This part lies inside the plastic socket of an above-knee leg and holds the socket's floor to the adapter below. The screws clamp it on metal spacers, not on the plastic.

Heights are from the floor's inner face, on the socket's axis.
- Floor: flat to 64 mm diameter, then a 2 mm corner radius. The wall leaves it leaning 28 degrees outward and is 76.5 mm across at 10 mm height.
- Four M6 countersunk screws on a 36 mm square, heads 13.44 mm across and 3.72 mm high. No head may stand proud, as the limb's end rests above.
- Under each screw a metal spacer, 10 mm outside and 6.5 mm inside, ends flush with the floor.
- A soft end pad has a central plug of 26.4 mm free diameter, to be held without glue.
- Load: 90 N m of bending, or 1.25 kN per screw.
- Sweat and damp; 1,500 a year.

90 N m across the 36 mm square is 2.5 kN, shared by two screws. The plate must pass that to the spacers and also hold the wall where it leaves the floor, which is where a plastic cup bends most.

So it is a turned disc of 6061-T6 that fills the corner: 64 mm across below, a 2 mm radius, then a flank that widens to 71.6 mm at the top. At 5 mm thick it sinks the 3.72 mm heads fully and keeps about 1.5 mm of straight hole beneath each countersink.

The 6.6 mm holes clear the screws, yet leave the plate bearing on the 10 mm spacers. A 26 mm bore squeezes the pad's plug by 0.4 mm and holds it by friction. Turning gives rim and bore; the holes are then milled. Anodising protects it from sweat.

CAD program (build123d, mm):

```python
"""Socket plate. It fills the socket's corner, so that the wall is held where it leaves the floor.

Z runs up the socket's axis from the floor's underside; the floor's inner face, on which the plate lies, is at z = 6.
"""

import math
from collections import namedtuple
from build123d import *

Z = Vector(0, 0, 1)
SIDES = (-1, 1)
DRILL_POINT = 140
Drilling = namedtuple("Drilling", "at along d depth flat ream sink thread pitch thread_depth", defaults=(False, False, 0, 0, 0, 0))


def sin(angle):
    return math.sin(math.radians(angle))


def cos(angle):
    return math.cos(math.radians(angle))


def tan(angle):
    return math.tan(math.radians(angle))


def polar(radius, angle, centre=(0, 0)):
    return centre[0] + radius * cos(angle), centre[1] + radius * sin(angle)


def leg(hypotenuse, other):
    return math.sqrt(hypotenuse**2 - other**2)


FOUR_HOLES = [(18 * a, 18 * b) for a in SIDES for b in SIDES]
SOCKET_WALL, SOCKET_L, SOCKET_FLOOR_R, SOCKET_CORNER, SOCKET_FLARE, SOCKET_BELLY, SOCKET_TAPER = 6, 235, 32, 2, 28, 220, 11.5  # 560 round below the brim
SOCKET_CENTRE = polar(SOCKET_CORNER - SOCKET_BELLY, -SOCKET_FLARE, (SOCKET_FLOOR_R, SOCKET_WALL + SOCKET_CORNER))
SOCKET_IN, SOCKET_OUT = ([(SOCKET_FLOOR_R, SOCKET_WALL - t), (*polar(SOCKET_BELLY + t, -SOCKET_FLARE, SOCKET_CENTRE), SOCKET_CORNER + t), (*polar(SOCKET_BELLY + t, -SOCKET_TAPER, SOCKET_CENTRE), SOCKET_BELLY + t),
                          polar(SOCKET_L - 30, 90 - SOCKET_TAPER, polar(SOCKET_BELLY + t, -SOCKET_TAPER, SOCKET_CENTRE))] for t in (0, SOCKET_WALL))
SOCKET_PLATE_T = 5
SOCKET_PLATE_BORE = 26
PAD_RIM = 11
SOCKET_PLATE_TOP = SOCKET_WALL + SOCKET_PLATE_T
PLATE_EDGE, PAD_EDGE = ((SOCKET_CENTRE[0] + leg(SOCKET_BELLY, z - SOCKET_CENTRE[1]), z) for z in (SOCKET_PLATE_TOP, SOCKET_PLATE_TOP + PAD_RIM))
SOCKET_PLATE_OUT = [*SOCKET_IN[:2], PLATE_EDGE]
SOCKET_PLATE_HOLES = [Drilling((x, y, SOCKET_PLATE_TOP), -Z, 6.6, SOCKET_PLATE_T + 1, sink=13.5) for x, y in FOUR_HOLES]


def outline(corners, plane=Plane.XZ):
    with BuildSketch() as sketch:
        with BuildLine():
            for a, b in zip(corners, [*corners[1:], corners[0][:2]]):
                if len(b) == 3:
                    RadiusArc(a[:2], b[:2], -b[2])
                elif math.dist(a[:2], b) > 1e-6:
                    Line(a[:2], b)
        make_face()
    return plane * sketch.sketch


def backward(corners):
    ends = corners[::-1]
    return [ends[0][:2], *((*b[:2], -a[2]) if len(a) == 3 else b[:2] for a, b in zip(ends, ends[1:]))]


def half_section(outside, inside=None):
    """What is revolved about Z: both contours run upward."""
    return outline([*outside, *backward(inside or [(0, outside[0][1]), (0, outside[-1][1])])])


def drill(holes):
    for h in holes:
        r = (h.thread or h.d) / 2
        mouth = [(h.sink / 2, 0), (r, h.sink / 2 - r)] if h.sink else [(r, 0)]
        thread = [(r, h.thread_depth), (h.d / 2, h.thread_depth)] if h.thread else []
        point = 0 if h.flat else h.d / 2 / tan(DRILL_POINT / 2)
        shape = outline([(0, 0), *mouth, *thread, (h.d / 2, h.depth), (0, h.depth + point)])
        revolve(Plane(h.at, z_dir=h.along).location * shape, Axis(h.at, h.along), mode=Mode.SUBTRACT)


with BuildPart() as plate:
    revolve(half_section(SOCKET_PLATE_OUT), Axis.Z)
    Hole(SOCKET_PLATE_BORE / 2)
    drill(SOCKET_PLATE_HOLES)

result = plate.part
```
